A small torsion spring lifts the toes of a mechanical foot. Its coil sits round the ankle's pin, outside the joint, and needs something to sit on.

- Pin: shoulder screw, 8 mm shoulder, 13 mm head. Its nut clamps this part against the ankle's outer bearing with up to 3 kN.
- Bearing: the inner ring is 10.6 mm over its shoulder, has a bore chamfer that opens to 8.4 mm at the face, and stands still with the pin. The outer ring, with an 18 mm flange, rocks with the foot.
- Spring: 1.6 mm wire, 14 mm inside and 17.2 mm outside as fitted. The coil takes up the space from 0.2 to 9.1 mm beyond the bearing's face.
- Toes-down travel winds the coil about a tenth of a turn tighter; it must not grip.
- The coil must not wander off outward.
- 20 a year, indoors.

One turned bush guides the coil and passes the pin's clamping force to the bearing. It is 12 mm long with an 8.1 mm bore, in free-cutting steel, blackened.

The body is 13 mm in diameter. A tenth of a turn more on about four coils shrinks the spring's inside from 14 to about 13.6 mm, so it stays free.

The end toward the joint is a nose of 10 mm, 1 mm long. It presses on the bearing's inner ring and keeps the body off the outer ring, which rocks. Between the chamfer of the ring's bore, 8.4 mm wide, and its own, which starts at 9.4 mm, the nose touches on 14 mm², so 3 kN gives 215 MPa. Drawn free-cutting steel yields at about 375 MPa and bears that.

At the outer end a flange of 17 mm, 1.5 mm thick, overlaps the coil by 1.5 mm all round and keeps it on. It starts 10.5 mm from the bearing, which leaves 1.4 mm for the coil to grow as it winds up.

CAD program (CadQuery, mm):

```python
"""Ankle arbor."""

import cadquery as cq

SHIM_D = 10
ANKLE_ARBOR = (13, 17, 12)
ARBOR_BORE, ARBOR_FLANGE_T, ARBOR_NOSE_L = 8.1, 1.5, 1

PIN_EDGE = 0.3

diameter, flange, length = ANKLE_ARBOR

# Its nose bears on the bearing's inner ring only.
nose = cq.Workplane("XY").circle(SHIM_D / 2).extrude(ARBOR_NOSE_L).edges("<Z").chamfer(PIN_EDGE)

body = (
    cq.Workplane("XY", origin=(0, 0, ARBOR_NOSE_L))
    .circle(diameter / 2)
    .extrude(length - ARBOR_NOSE_L - ARBOR_FLANGE_T)
    .edges("<Z")
    .chamfer(PIN_EDGE)
)

rim = (
    cq.Workplane("XY", origin=(0, 0, length - ARBOR_FLANGE_T))
    .circle(flange / 2)
    .extrude(ARBOR_FLANGE_T)
    .edges("<Z or >Z")
    .chamfer(PIN_EDGE)
)

result = nose.union(body).union(rim).faces(">Z").workplane(origin=(0, 0, length)).hole(ARBOR_BORE)
```
